A satellite receiver in a drone's nose needs a level seat with a clear view up through the plastic hull. The receiver is a self-adhesive disc, 56 mm across, 18 mm high and 45 g; its centre belongs 32 mm behind the rear face of an upright 4 mm plywood arch, its base 130 mm above the chord plane, and the hull's inside is 166 mm above that plane. The arch offers a slot of 40.2 x 4.2 mm, centred, with its upper edge 130.1 mm above the chord plane, and is the only support; loads are 3.5 g and vibration, the air is at -20 to 55 °C, and 100 are needed a year.

At 3.5 g the receiver weighs 1.5 N, so a small cantilever from the arch is enough. I cut it by laser from 4 mm birch plywood, which fits the slot, lies clear of the antenna's view and takes the adhesive pad once it is sealed.

One tenon, 40 mm wide and 4 mm long, fills the arch's thickness. The wide shoulders beside it bear on the arch's face and keep the shelf square. The slot leaves 0.1 mm all round the tenon for structural adhesive, which alone keeps the shelf from sliding out; it is held level until the glue has set.

The shelf is 64 mm wide as far as the receiver's centre, 4 mm more than its radius on each side. From there it tapers to 32 mm at its end, 60 mm behind the arch, where the disc ends too. The taper follows the receiver's edge, so hardly any wood lies outside it there. Above it about 18 mm stay free under the hull.

The part in build123d (millimetres):

```python
"""Nose shelf. Carries the front GNSS receiver behind the arch, under the crown of the nose.

z = 0 is the shelf's top, 130 mm above the chord plane. +x is left and -y the nose; the arch's rear face lies at y = -311.
"""

from build123d import *

PLY = 4
SHELF_TENON = 40
ARCH_Y = -313
GNSS = (56, 18)
GNSS_YS = (ARCH_Y + 34, 556)


def symmetric(half, radius):
    """A rounded outline from the corners of its left half."""
    with BuildSketch() as outline:
        Polygon(*half, *((-x, y) for x, y in half[::-1]), align=None)
        fillet(outline.vertices(), radius)
    return outline.sketch


def tenons(spots, across, along_, play=0.0):
    """Tenons for a sketch, or with play their mortises."""
    return [Face.make_rect(across + 2 * play, along_ + 2 * play, Plane((*p, 0))) for p in spots]


with BuildPart() as shelf:
    with BuildSketch():
        add(symmetric([(32, ARCH_Y + PLY / 2), (32, GNSS_YS[0]), (16, GNSS_YS[0] + GNSS[0] / 2)], 4))
        add(tenons([(0, ARCH_Y + PLY / 2)], SHELF_TENON, 2 * PLY))
    extrude(amount=-PLY)

result = shelf.part
```
